On each side of a small quadcopter a link ties the front and rear motor mounts together from below, so that the long legs of the arm don't move independently. Origin on the front motor's axis, x outward, y rearward, mm.

- The rear motor's axis is at (-13.5, 134).
- Two M2 screws of each motor hold the link: (5.65, 2.02) and (-2.02, 5.65) in front, (-7.64, 135.29) and (-12.21, 128.14) behind.
- These screws go on through 4 mm of arm into a motor base with 2.5 mm of thread.
- With one motor at full thrust and the other idle, the ends can be forced 1.6 mm out of level.
- The screw heads below the link are the aircraft's feet, on grass or stone.
- One shape for left and right; 2,000 a year.

Two screws at each end matter more than a thick bar: with one, the link would only pivot. Each end therefore forks round its pair of screws, with a 2.4 mm radius at each hole and a scallop between them to save mass.

The bar between is 4 mm wide and 3 mm thick. An M2 x 9 screw then passes 3 mm of brace and 4 mm of arm, and keeps 2 mm for the motor's thread without reaching through its base.

With the ends 1.6 mm out of level over 123 mm between screws, the bar sees about 3 x 71,000 x 3 x 1.6 / 123² = 68 MPa. 7075-T6 takes that with a wide margin and springs back after a hard landing.

It is a flat outline routed from sheet, so the same piece turned over fits the other side.

The model, in CadQuery:

```python
"""Brace. The left brace; turned over, it is the right one. Each end forks round two motor screws.

The origin lies on the aircraft's centreline, so the front motor's axis stands at (95.5, -37); z = 0 is the left brace's underside."""

import math
import cadquery as cq

BRACE_T = 3
FRONT_MOTOR, REAR_MOTOR = (95.5, -37), (82, 97)
BOLT_X = 20
M2_HOLE = 2.2
LEGS = {"front": dict(root=(BOLT_X, -1.2), motor=FRONT_MOTOR),
        "rear": dict(root=(BOLT_X, 0), motor=REAR_MOTOR)}
MOTOR_PCD = 12
BRACE_W, BRACE_TAPER, BRACE_LINE = 4, 15, ((96, -37), (85, 97))
BRACE_FORK = [(-8.2, 4.6, 3), (-4.4, 0.6, 2.4), (0, 4.3, 2.6), (4.6, 0.5, 2.4), (8.4, 5.6, 2.4)]      # from the motor's axis, along and across its leg


def rounded(corners):
    """A flat outline through corners (x, y, radius)."""
    points, turns = [cq.Vector(x, y) for x, y, _ in corners], []
    for k, (p, (_, _, r)) in enumerate(zip(points, corners)):
        a, b = (points[k - 1] - p).normalized(), (points[(k + 1) % len(points)] - p).normalized()
        half = a.getAngle(b) / 2
        run = r / math.tan(half)
        turns.append((p + a * run, p + (a + b).normalized() * (r / math.sin(half) - r), p + b * run, b))
    outline = cq.Workplane("XY").moveTo(turns[0][0].x, turns[0][0].y)
    for (_, middle, end, way), following in zip(turns, turns[1:] + turns[:1]):
        outline = outline.threePointArc((middle.x, middle.y), (end.x, end.y))
        straight = (following[0] - end).dot(way)
        assert straight > -1e-6, f"the radii at {end} overlap"
        if straight > 1e-6:
            outline = outline.lineTo(following[0].x, following[0].y)
    return outline.close()


def on_leg(leg, along, across, start="root"):
    """A point measured along a leg of the left arm, from its root or its motor."""
    way = (cq.Vector(*LEGS[leg]["motor"]) - cq.Vector(*LEGS[leg]["root"])).normalized()
    p = cq.Vector(*LEGS[leg][start]) + way * along + cq.Vector(-way.y, way.x) * across
    return p.x, p.y


def motor_holes(leg, sides=(1, -1)):
    offset = MOTOR_PCD / 2 * math.cos(math.radians(45))
    return [on_leg(leg, u, side * offset, "motor") for side in sides for u in (-offset, offset)]


BRACE_HOLES = motor_holes("front", [1]) + motor_holes("rear", [-1])


def beside(along, out):
    a, b = (cq.Vector(*p) for p in BRACE_LINE)
    way = (b - a).normalized()
    p = (a if along > 0 else b) + way * along + cq.Vector(way.y, -way.x) * out
    return p.x, p.y


def end(leg, side, way):
    fork = [(*on_leg(leg, u, side * v, "motor"), r) for u, v, r in BRACE_FORK]
    return [(*beside(way * BRACE_TAPER, -BRACE_W / 2), 20), *fork, (*beside(way * (BRACE_TAPER + 4), BRACE_W / 2), 40)]


brace = (
    rounded(end("front", 1, 1) + end("rear", -1, -1)[::-1])
    .pushPoints(BRACE_HOLES)
    .circle(M2_HOLE / 2)
    .extrude(BRACE_T)
)

result = brace
```
